A drone's spray tank is filled through a wide screw cap. This part gives the cap its thread. Heights are from the tank's flat top face; 2,000 are needed a year.

- The tank is HDPE with a 3 mm wall and has a sawn hole of 96 mm. A flat land 109 mm across surrounds it.
- The joint must be permanent and tight against farm chemicals.
- Cap: M110 x 3 internal thread, 118 mm outside. Its rim comes down to 3.6 mm.
- A foam seal in the cap, 107 mm outside and 101 inside, presses on the neck's upper edge at 21 mm with about 100 N.
- Leave an opening of at least 80 mm for pouring and for a hand brush.

A tight, permanent joint to an HDPE tank is best welded, so the neck is HDPE too. It is spun on its flange until the faces melt. The flange is 112 mm wide and 2.5 mm thick, and stays under the cap's rim. The weld covers the flat land from 96 to 109 mm, a ring 6.5 mm wide.

A pilot reaches 10 mm down through the hole and keeps the neck centred while it spins. Four lugs inside the bore give the welding tool its grip. They stand outside the throat, so the free opening stays at nearly 92 mm.

The blank is injection-moulded and its thread cut on a lathe. That saves a mould with threaded slides, which 2,000 a year would hardly repay. The thread starts 7 mm up, above a relief where the tool runs out. The bore above the flange is 101 mm, to match the seal, and the top edge is flat for it.

CAD program (build123d, mm):

```python
"""Filler neck."""

import math
from build123d import *

DRAFT = 1
TANK_BELT = 225
NOSE_BELT = 278
NOSE_ROWS = {297: (307, 283, 224, 141, 88, -130), NOSE_BELT: (310, 287, 230, 153, 102, -124), TANK_BELT: (232, 241, 232, 182, 132, -116), 204: (186, 190, 168, 124, 80, -114)}
NOSE_ROUND = 8
NOSE_TOP = max(NOSE_ROWS) + NOSE_ROUND
NECK_D = 110
NECK_TOP = 326
NECK_PITCH = 3
NECK_WALL, NECK_FLANGE, PILOT_WALL, DRIVE_LUG = 4.5, 2.5, 2, 5  # thickness of barrel, flange and pilot, and the lugs' height
FILLER_PILOT_LONG = 10
NECK_HOLE = 96
NECK_FLANGE_D = 112
ADD = Mode.ADD


def tan(angle):
    return math.tan(math.radians(angle))


def taper(depth):
    """The least draft, on one side, of a moulded wall of this depth."""
    return depth * tan(0.6)


def turned(profile, at=Location(), mode=ADD):
    """A profile of (radius, z) revolved about the z of `at`."""
    with BuildPart() as feature:
        revolve(Plane.XZ * outline(profile), Axis.Z)
    add(feature.part.moved(at), mode=mode)


def drafted(sketch, start, end, angle=DRAFT, at=Location(), mode=ADD):
    """The sketch extruded from z = start to end, shrinking by the draft angle as it goes."""
    with BuildPart() as feature:
        extrude(sketch, abs(end - start), dir=(0, 0, 1))
    solids = [s.draft([f for f in s.faces() if abs(f.normal_at().Z) < 0.5], Plane.XY, angle) if angle else s for s in feature.solids()]
    solids = solids if end > start else [s.mirror(Plane.XY) for s in solids]
    add([s.moved(at * Pos(0, 0, start)) for s in solids], mode=mode)


def outline(points, radius=0):
    """A sketch through the points, its corners rounded."""
    area = sum(a[0] * b[1] - b[0] * a[1] for a, b in zip(points, points[1:] + points[:1]))
    with BuildSketch() as sketch:
        Polygon(*(points if area > 0 else points[::-1]), align=None)
        if radius:
            fillet(sketch.vertices(), radius)
    return sketch.sketch


def oblong(x, y, radius=0):
    return outline([(x[0], y[0]), (x[1], y[0]), (x[1], y[1]), (x[0], y[1])], radius)


NECK_HIGH = NECK_TOP - NOSE_TOP


def thread_relief(pitch):
    """Where a neck's thread ends above its flange."""
    return NECK_FLANGE + 1.5 * pitch


d = NECK_D
pitch = NECK_PITCH
high = NECK_HIGH
hole = NECK_HOLE
flange_d = NECK_FLANGE_D
deep = FILLER_PILOT_LONG

outer, inner, pilot, root, relief = d / 2, d / 2 - NECK_WALL, hole / 2, d / 2 - 0.7 * pitch, thread_relief(pitch)
throat = pilot - PILOT_WALL
with BuildPart() as neck:
    turned([(throat, -deep), (pilot - 0.6, -deep), (pilot - 0.15, 0.4 - deep), (pilot, 0), (flange_d / 2, 0), (flange_d / 2 - taper(NECK_FLANGE), NECK_FLANGE), (root, NECK_FLANGE), (root, relief),
            (outer, relief), (outer, high - pitch / 2), (outer - pitch / 2, high), (inner, high), (inner - taper(high), NECK_FLANGE), (throat - taper(deep + NECK_FLANGE), NECK_FLANGE)])
    with PolarLocations(0, 4, 45):
        drafted(oblong((throat + 0.3, inner + 0.5), (-1.2, 1.2)), NECK_FLANGE, NECK_FLANGE + DRIVE_LUG)

result = neck.part
```
